- Frame round the front opening of a robot's control box. The door seals against it and locks behind it.
- The box is folded from 1.5 mm steel, 475 mm wide and 300 mm high outside, with 3 mm outer radii at its two upper corners; the lower ones are square, as the floor is welded in between the sides. This part closes onto its front edges and is welded there.
- Door seal: a soft foam strip 10 mm wide, whose outer edge runs 8 mm inside the box's outline.
- Lock: its axis is 200 mm to one side of the middle, at half height. The tongue is 18 mm wide and reaches 30 mm outward when locked; unlocked, it stands upright.
- The tallest unit to go in through the front is 125 mm wide and 250 mm high.
- Dusty hall; 300 a year.

Three neighbours settle the width of this frame. The foam covers the band from 8 to 18 mm inside the outline, so the frame must be wider than 18 mm. The 250 mm unit must pass a 300 mm box, so it must stay under 25 mm. I take 22 mm, which leaves a window of 256 x 431 mm.

The lock agrees. Its tongue reaches 230 mm from the middle and the window ends at 215.5 mm, so it grips 14.5 mm of frame. Turned upright it reaches only 209 mm and passes freely.

The frame is one flat piece of 1.5 mm DC01, laser cut. Without a joint in it, the foam meets an even face all round. The same sheet as the box welds without burning through. All four outer corners repeat the upper corners' 3 mm radius, the window's corners have 6 mm, and the edges are broken by 0.3 mm because fitters reach in past them. At the square lower corners the box stands 1.2 mm past the frame's radius, and the weld fills this step.

CAD program (OpenSCAD, mm):

```openscad
// Door jamb. The seal bears on its front, the lock's tongue on its back.
// It lies on its front, at z = 0; its x runs down the box's height and its y along the width.

$fn = 96;

EDGE_BREAK = 0.3;  // of the cut edges that a hand meets, on pieces too large to tumble
BOX_W = 475;
BOX_H = 300;
BOX_T = 1.5;
JAMB_W = 22;

OUTER_R = 2 * BOX_T;
INNER_R = 6;
eps = 0.01;

// A rounded rectangle of size and corner radius r, whose outline
// is offset by grow1 at the bottom and by grow2 at the top.
module rounded_block(size, r, h, grow1 = 0, grow2 = 0) {
    hull()
        for (x = [-1, 1], y = [-1, 1])
            translate([x * (size[0] / 2 - r), y * (size[1] / 2 - r), 0])
                cylinder(h = h, r1 = r + grow1, r2 = r + grow2);
}

// A plate with its outer edges chamfered on both faces.
module plate(size, r, t, edge_break) {
    hull() {
        rounded_block(size, r, edge_break, grow1 = -edge_break);
        translate([0, 0, t - edge_break])
            rounded_block(size, r, edge_break, grow2 = -edge_break);
    }
}

// The cutter of an opening with its edges chamfered on both faces.
module opening(size, r, t, edge_break) {
    translate([0, 0, -eps])
        rounded_block(size, r, t + 2 * eps);
    translate([0, 0, -eps])
        rounded_block(size, r, edge_break + eps, grow1 = edge_break + eps);
    translate([0, 0, t - edge_break])
        rounded_block(size, r, edge_break + eps, grow2 = edge_break + eps);
}

difference() {
    plate([BOX_H, BOX_W], OUTER_R, BOX_T, EDGE_BREAK);
    opening([BOX_H - 2 * JAMB_W, BOX_W - 2 * JAMB_W], INNER_R, BOX_T, EDGE_BREAK);
}
```
